A generator gives off up to 2 kW of heat, and this plate must take it from parts bolted to both faces into water at 8 L/min and 6.9 bar. It is also the frame that the parts hang on.

Datum: the case's front face and centreline. The side walls are 208 apart and offer M4 screws at 120, 220, 320 and 420. Ahead, the fan partition ends at 88; behind, a sensor box starts at 453.5. Four RF transistors lie below, on a copper heat spreader 6 mm thick that is screwed to the plate, at 146 from the front and ±22 and ±66 from the centreline, each with screws 14 either side. Water enters and leaves at the rear, ±66 from the centreline. Rail leads pass from face to face at (86, 207) in a bush for a 14 mm hole. Boards, chokes and switchgear come with their own M3 and M4 hole lists.

The loop is copper and brass, so its water may touch nothing else. The whole unit may weigh 10 kg. Build rate: 800 a year.

Water may touch only copper or brass, but a solid copper plate of this size would weigh about 8 kg. I mill the plate from 6061, at about 2 kg, and let a 10 mm copper tube carry the water in a groove.

The plate is 208 x 360 x 12. The groove is 10.2 wide and deep with a round bottom, so the tube has 0.1 mm of thermal epoxy round it. It opens on the lower face, next to the hottest parts, and leaves 1.8 mm under the upper ones.

Its four lanes run at ±22 and ±66, straight above the transistors, joined by bends of 22 mm radius. The transistors' screws straddle the lanes, and no screw hole comes nearer the groove than 2.9 mm.

Device threads go right through. The edges have blind M4 threads for the walls, and two M3 ones in front for cable ties.

The part in build123d (millimetres):

```python
"""Cold plate. y runs back from the case's front face, and z up from the plate's lower face, 6 under the case's centreline."""

from build123d import *

WIDTH = 216
SIDE = WIDTH / 2
WEB = 4
PLATE_FROM, PLATE_TO, PLATE_T, PLATE_SIDE = 90, 450, 12, SIDE - WEB
PLATE_SCREW_YS = (120, 220, 320, 420)
TUBE_R = 22
GROOVE = 10.2
LANES = [k * TUBE_R for k in (-3, -1, 1, 3)]
TURN_FRONT = 122
TURN_REAR = 410
TUBE_END = 502
BUSH, BUSH_AT = 14, (86, 207)
TAPPED = {3: (5.5, 6.4), 4: (10, 12.5)}  # blind holes: depth of thread and of drill
PITCH = {3: 0.5, 4: 0.7}
TRUNK_X, TRUNK_YS = 98.5, (104, 184, 264, 344)
UPPER_MOUNTS = {**{f"{side} {k}": (s * TRUNK_X, y, 90) for side, s in (("left", -1), ("right", 1)) for k, y in enumerate(TRUNK_YS, 1)},
                "control 1": (38, 394, 0), "control 2": (86, 394, 180)}
LOWER_MOUNTS = {"rail": (52, 204, 180), "thermal 1": (-44, 204, 180), "thermal 2": UPPER_MOUNTS["left 3"], "thermal 3": UPPER_MOUNTS["left 4"],
                "thermal 4": (-44, 430, 135), "sense": (83, 436, 0)}
BUS_MOUNT, EDGE_MOUNT_XS = (-76, 216, 50), (62, 0)
HIGH_POST = 12
PCB = 1.6
CHOKES, TRANSFORMER_AT, RF_CORES = [(-56, 287), (56, 232)], (-10, 238), [(44, 250), (-44, 250)]
BRIDGE_AT, DIODES_AT, MODULE_HOLES = (-22, 156), (60, 156), [(-26.5, 0), (26.5, 0)]
RECTIFIER_AT = (-10, 298)
CONTACTOR_AT = (-46, 350)
CONTACTOR_HOLES = [(-38, 0), (38, 0)]
SUPPLY_AT = (48, 332)
SUPPLY_HOLES = [(-43, 0), (43, 0)]
THERMAL_AT = (0, 220)
THERMAL_HOLES = [(0, -12), (0, 12)]
SHIELD_AT = (-50, 439)
AMPLIFIER_Y = 146
FET_HOLES = [(-14, 0), (14, 0)]
FET_SCREWS = [(lane + x, y) for lane in LANES for x, y in FET_HOLES]
DRIVER_SCREWS = [(x, -26) for x, _ in FET_SCREWS]
DSUB_AT = (50, PLATE_T / 2 + HIGH_POST + PCB + 6.25)
DC_HOLES = [(x, y) for x in (-89, 12, 89) for y in (-44, 44)]
AMPLIFIER_HOLES = DC_HOLES[:2] + DC_HOLES[4:]
MAINS_HOLES = [(x, y) for x in (-38, 38) for y in (-35, 9)]
CONTROL_HOLES = [(x, y) for x in (-16, 38) for y in (-46, -6)]
FILTER_HOLES = [(x, y) for x in (-54, 54) for y in (-46, 46)]
BASE = (Align.CENTER, Align.CENTER, Align.MIN)
CUT = Mode.SUBTRACT


def around(centre, points):
    return [(centre[0] + x, centre[1] + y) for x, y in points]


MAINS_AT, CONTROL_AT, FILTER_AT, POWER_AT = (SHIELD_AT[0], 435), (DSUB_AT[0], 450), (0, 342), (0, AMPLIFIER_Y)
HIGH_POSTS, MAINS_POSTS = around(POWER_AT, DC_HOLES) + around(CONTROL_AT, CONTROL_HOLES), around(MAINS_AT, MAINS_HOLES)
LOW_POSTS = around(POWER_AT, AMPLIFIER_HOLES) + around(FILTER_AT, FILTER_HOLES)
MODULE_SCREWS = around(BRIDGE_AT, MODULE_HOLES) + around(DIODES_AT, MODULE_HOLES)
DECK_SCREWS, SPREADER_SCREWS = around(SUPPLY_AT, SUPPLY_HOLES), FET_SCREWS + DRIVER_SCREWS
PLATE_TAPS = {3: sorted({*HIGH_POSTS, *MAINS_POSTS, *LOW_POSTS, *DECK_SCREWS, *around(THERMAL_AT, THERMAL_HOLES), *around(POWER_AT, SPREADER_SCREWS),
                         *[at[:2] for at in (*UPPER_MOUNTS.values(), *LOWER_MOUNTS.values(), BUS_MOUNT)]}),
              4: sorted([*MODULE_SCREWS, *around(CONTACTOR_AT, CONTACTOR_HOLES), *RF_CORES, *CHOKES, RECTIFIER_AT, TRANSFORMER_AT])}


def blocks(length, width, z0, z1, at=((0, 0),), mode=Mode.ADD):
    with Locations(*[(x, y, z0) for x, y in at]):
        Box(length, width, z1 - z0, align=BASE, mode=mode)


def rounds(d, z0, z1, at=((0, 0),), mode=Mode.ADD):
    with Locations(*[(x, y, z0) for x, y in at]):
        Cylinder(d / 2, z1 - z0, align=BASE, mode=mode)


def tapped(size, mouths, inward):
    """Blind threads, with the tap drill's hole beyond them."""
    with Locations(*[Plane(mouth, z_dir=inward) for mouth in mouths]):
        for d, depth in zip((size, size - PITCH[size]), TAPPED[size]):
            Cylinder(d / 2, depth, align=BASE, mode=CUT)


def water_path():
    a, b, c, d = LANES
    with BuildLine() as path:
        Line((a, TUBE_END), (a, TURN_FRONT))
        CenterArc((a + TUBE_R, TURN_FRONT), TUBE_R, 180, 180)
        Line((b, TURN_FRONT), (b, TURN_REAR))
        CenterArc((0, TURN_REAR), TUBE_R, 180, -180)
        Line((c, TURN_REAR), (c, TURN_FRONT))
        CenterArc((c + TUBE_R, TURN_FRONT), TUBE_R, 180, 180)
        Line((d, TURN_FRONT), (d, TUBE_END))
    return path.wire()


PLATE_EDGE_TAPS = [(4, [(s * PLATE_SIDE, y, PLATE_T / 2) for y in PLATE_SCREW_YS], (-s, 0, 0)) for s in (-1, 1)] + \
                  [(3, [(x, PLATE_FROM, PLATE_T / 2) for x in EDGE_MOUNT_XS], (0, 1, 0))]

with BuildPart() as plate:
    blocks(2 * PLATE_SIDE, PLATE_TO - PLATE_FROM, 0, PLATE_T, [(0, (PLATE_FROM + PLATE_TO) / 2)])
    with BuildSketch(Plane.XZ.offset(-TUBE_END)), Locations((LANES[0], 0)):
        SlotOverall(2 * GROOVE, GROOVE, rotation=90)
    sweep(path=water_path(), mode=CUT)
    for d, at in (*PLATE_TAPS.items(), (BUSH, [BUSH_AT])):
        rounds(d, 0, PLATE_T, at, CUT)
    for size, mouths, inward in PLATE_EDGE_TAPS:
        tapped(size, mouths, inward)

result = plate.part
```
